- Keeps loose leads away from a turning brake inside a motor.
- Datum: a shoulder on the fixed outer pole of the brake, and the shaft axis. Ahead of the shoulder the pole has a seat 95.9 mm across, 5.9 mm long.
- Turning parts: the armature, 94 mm across, from 7.2 to 15.2 mm ahead of the shoulder; the hub, 88 mm across, up to 22 mm ahead.
- Outside, the nearest fixed plug lies 49.8 mm from the axis. Leads up to 3.2 mm thick lie against the guard.
- The pole and the armature carry the brake's magnetic flux, which must not find a way round the gap between them.
- Up to 100 °C; the load is only the springiness of the leads.
- It goes on last, after the brake's gap has been checked with a feeler.
- 3,000 a year.

Between the 94 mm armature and the nearest plug, at 49.8 mm radius, only 2.8 mm is free. A thin plain tube fits there: 96 mm inside and 99 mm outside. It leaves 1 mm to the armature and 0.3 mm to the plug.

A steel tube would bridge pole and armature magnetically. Wound phenolic laminate doesn't, insulates as well, and stands 100 °C. It is sold as tube, so each guard is one saw cut with no tool to pay for.

The length is 23 mm. The tube starts at the pole's shoulder and ends 1 mm past the front of the hub, so a lead can't drop onto either turning part. It slides over the 95.9 mm seat with 0.1 mm of play, which is room for glue. Wound tube as sold can be 0.2 mm off in the bore, though, and would then jam on the seat. So the order must hold the bore to 96.0 to 96.2 mm and the outside, ground, to 99.1 mm at most; even pushed to one side, the guard then stays 0.1 mm clear of the plug. With no screws or tabs it can go on after the gap has been checked.

The part in OpenSCAD (millimetres):

```openscad
// Lead guard. A tube round the turning hub and armature; the slack of the leads lies outside it.
//
// z runs forward along the shaft's axis from the motor's mounting face; the pole's shoulder is at z = -139.

$fn = 192;

GUARD_D = 99;
GUARD_T = 1.5;
GUARD_FRONT = -116;
GUARD_REAR = -139;

eps = 0.01;

// A plain ring from z0 up to z1.
module band(inner_d, outer_d, z0, z1) {
    translate([0, 0, z0])
        difference() {
            cylinder(d = outer_d, h = z1 - z0);
            translate([0, 0, -eps])
                cylinder(d = inner_d, h = z1 - z0 + 2 * eps);
        }
}

band(GUARD_D - 2 * GUARD_T, GUARD_D, GUARD_REAR, GUARD_FRONT);
```
